- Caps one end of one stator tooth, so that the winding can bend round it without touching iron. Needed: 288,000 a year.
- Datum: end face of the stack; radii from the motor's axis.
- Tooth: 8.6 wide, from radius 33.5 to 55; teeth every 30°. A notch in the stack's outside, 4.2 wide, has its floor at radius 59; behind one tooth of the twelve it is deeper, to 57.5.
- Slot film stands 3 out of the stack on both flanks, and also along the yoke, just inside radius 55, and behind the tooth's tip, just outside radius 33.5, where its lips end 7.6 from the tooth's middle.
- Coil: 0.9 mm wire, building 1.5 thick at the inner end and 8.5 at the outer. A needle winds it from the bore, and 3 must stay free for the needle between neighbouring teeth.
- At one end of the stack, two 1.2 mm terminal pins with knurled feet per tooth, at radius 57, ±7.5°. Their feet stand at 4.5 and a ring-shaped circuit board rests on their collars at 14.5.
- Keep between radius 32 (rotor bore) and 60.5 (frame).
- Winding at 110 °C, varnished and baked.

The quantity and the small detail call for injection moulding; PBT-GF30 V0 stands the winding's heat and does not feed a fire. One shape serves both ends of the stack, and at one end its pin holes stay empty.

The saddle is as wide as the tooth and 4.5 mm high, so the wire turns 1.5 mm above the edge of the slot film. Its edges are rounded to 2 mm for the wire, and it is hollow underneath to avoid a thick section. The inner cheek is 9.5 mm high, above the coil's 6 to 8 mm there. Its half width (WING_IN) is 7.0 mm, which leaves 3.1 between the inner cheeks of neighbouring caps and still covers the iron of the tooth's tip; 7.5 would leave only 2.1, and the needle needs 3. The lips of the slot film leave only 2.7 in the same gap, short of 3, and cutting them back would bring the wire too near the iron round their edge. So a trial winding, on caps of this width, must show before the mould is made that the needle passes the lips without scraping them; if it scrapes, a slimmer needle is needed.

At the yoke the coil reaches 13 mm, so the middle of the outer cheek rises to 14.5 and carries the board clear of it. Two posts beside it take the pins in holes 5 mm deep and 0.01 under size. A tongue 4 mm wide and 3 long enters the stack's notch and holds the cap in place until the wire traps it. In the one deeper notch it has 1.6 mm of play toward the axis instead of 0.1, so there the winding fixture must keep the cap from sliding inward.

The model, in CadQuery:

```python
"""Tooth insulator. The cap on one end of a tooth, between the ends of two slot liners; z = 0 is the end of the stack."""

from math import atan, cos, degrees, radians, sin
import cadquery as cq

FLANGE = 130
HALF = FLANGE / 2
STATOR_D = 122
PLASTIC_DRAFT = 0.6
TOOTH_W = 8.6
TIP_Y = 33.5
YOKE_Y = 55
NOTCH_WIDE = 4.2
WELD_NOTCH = 2
SADDLE_H, SADDLE_R, CHEEK_H, CHEEK_T = 4.5, 2, 14.5, 1.4
WING_IN, WING_OUT = 7, 13.4              # half widths of the insulator at the tooth's tip and at the yoke; 7 leaves the needle 3.1 between neighbours
TONGUE_L, TONGUE_T, TONGUE_PLAY = 3, 1.2, 0.1              # it seats the insulator in the stack's notch
POST_D, POST_H = 4, 9.5
PIN_R, PIN_ANGLE, PIN_D, PIN_DEPTH, PIN_TIGHT = 57, 7.5, 1.2, 5, 0.01


def turned(point, degrees):
    a = radians(degrees)
    return point[0] * cos(a) - point[1] * sin(a), point[0] * sin(a) + point[1] * cos(a)


TOOTH_PINS = [turned((0, PIN_R), side * PIN_ANGLE) for side in (-1, 1)]

half, floor = TOOTH_W / 2, STATOR_D / 2 - WELD_NOTCH + TONGUE_PLAY

# the outer cheek carries the connection board on its middle, and a post for a pin on each side
part = (
    cq.Workplane("XY")
    .pushPoints(TOOTH_PINS)
    .circle(POST_D / 2 + 0.1)
    .extrude(POST_H, taper=degrees(atan(0.1 / POST_H)))
    .cut(
        cq.Workplane("XY")
        .box(HALF, HALF, POST_H, centered=(True, False, False))
        .translate((0, YOKE_Y + CHEEK_T / 2 - HALF, 0))
    )
)
for y, width, height in (
    (TIP_Y - CHEEK_T / 2, WING_IN, POST_H),
    (YOKE_Y + CHEEK_T / 2, WING_OUT, POST_H),
    (YOKE_Y + CHEEK_T / 2, half, CHEEK_H),
):
    part = part.union(
        cq.Workplane("XY").moveTo(0, y).rect(2 * width, CHEEK_T).extrude(height, taper=PLASTIC_DRAFT)
    )

# the saddle that the wire bends over, hollow underneath
saddle = (
    cq.Workplane("XZ", origin=(0, TIP_Y - 0.5, 0))
    .polyline([(-half, 0), (half, 0), (half - 0.05, SADDLE_H), (0.05 - half, SADDLE_H)])
    .close()
    .extrude(-(YOKE_Y - TIP_Y + 1))
    .edges("|Y and >Z")
    .fillet(SADDLE_R)
)
hollow = (
    cq.Workplane("XY", origin=(0, (TIP_Y + YOKE_Y) / 2, 0))
    .placeSketch(
        cq.Sketch().rect(TOOTH_W - 2 * CHEEK_T - 0.6, YOKE_Y - TIP_Y - 1).vertices().fillet(1)
    )
    .extrude(SADDLE_H - CHEEK_T - 0.4, taper=5)
)
part = part.union(saddle).cut(hollow)

# the tongue and its arm
for y, amount in ((YOKE_Y + CHEEK_T / 2, CHEEK_T), (floor, -TONGUE_L)):
    part = part.union(
        cq.Workplane("XY")
        .moveTo(0, (floor + TONGUE_T + y) / 2)
        .rect(NOTCH_WIDE - 2 * TONGUE_PLAY, floor + TONGUE_T - y)
        .extrude(amount, taper=2)
    )

part = part.cut(
    cq.Workplane("XY", origin=(0, 0, POST_H))
    .pushPoints(TOOTH_PINS)
    .circle((PIN_D - PIN_TIGHT) / 2)
    .extrude(-PIN_DEPTH)
)

result = part
```
